In our plasma cleaner a copper coil round the glass chamber rings near 10 MHz with a ceramic capacitor. Please design the link between one coil lead and one end of that capacitor. The same part has to serve the other lead and the other end.

Take the lead's axis as datum. The lead is a straight, horizontal copper tube of 5 mm that runs on past the joint. The capacitor's axis is parallel to it, 64 mm away. Its flat end is 10 mm across, with an M4 thread 6.5 deep. An earthed sheet stands square to the axes, 14 mm beyond the nearer end of the capacitor.

At 716 V peak the current is 2π × 10 MHz × 25 pF × 716 V = 1.1 A peak, or 0.8 A rms. The two links alone carry the capacitor, 22 g. The air is dry and moved by a fan. We need 600 a year.

The two axes are parallel, so a flat strip square to both can join them without a bend. It is laser-cut from 1 mm copper sheet.

At 10 MHz the current keeps to a skin about 0.02 mm deep, so surface counts and thickness hardly does. A strip 12 wide has 26 mm of outline, which gives 26 × 0.02 = 0.5 mm² of working copper for 0.8 A. The capacitor's weight acts in the strip's plane, where it is 12 deep and stiff.

One end has a 5.2 hole that slips over the lead with 0.1 all round for solder. The other, 64 away, has a 4.5 hole for an M4 screw, and its 0.25 of play takes up small errors in the leads. The ends are rounded at R6 and cover the capacitor's 10 mm face. Strip and screw head use 4.1 of the 14 mm to the earthed sheet. A flat strip can be turned over, so one part fits both ends.

CAD program (build123d, mm):

```python
"""Tank strap. The origin lies on the capacitor's axis; the lead's axis, the brief's datum, is at x = 64."""

from build123d import *

X, Y, Z = (1, 0, 0), (0, 1, 0), (0, 0, 1)
NX = (-1, 0, 0)
STANDING = (Align.CENTER, Align.CENTER, Align.MIN)
CLEAR = {3: 3.4, 4: 4.5}
COIL_TUBE = 5
LEAD_HOLE = COIL_TUBE + 0.2
STRAP_T, STRAP_W = 1, 12
TANK_STRAP_L = 64


def place(point, way=Z, across=None):
    """Puts a piece's origin at point, its z along way and its x along across."""
    return Location(Plane(origin=point, z_dir=way, x_dir=across or (Y if way in (X, NX) else X)))


def drill(points, way, d, depth):
    with Locations(*[place(p, way) for p in points]):
        Cylinder(d / 2, depth, align=STANDING, mode=Mode.SUBTRACT)


with BuildPart() as strap:
    with BuildSketch():
        SlotCenterPoint((TANK_STRAP_L / 2, 0), (0, 0), STRAP_W)
    extrude(amount=STRAP_T)
    drill([(0, 0, 0)], Z, CLEAR[4], STRAP_T)
    drill([(TANK_STRAP_L, 0, 0)], Z, LEAD_HOLE, STRAP_T)

result = strap.part
```
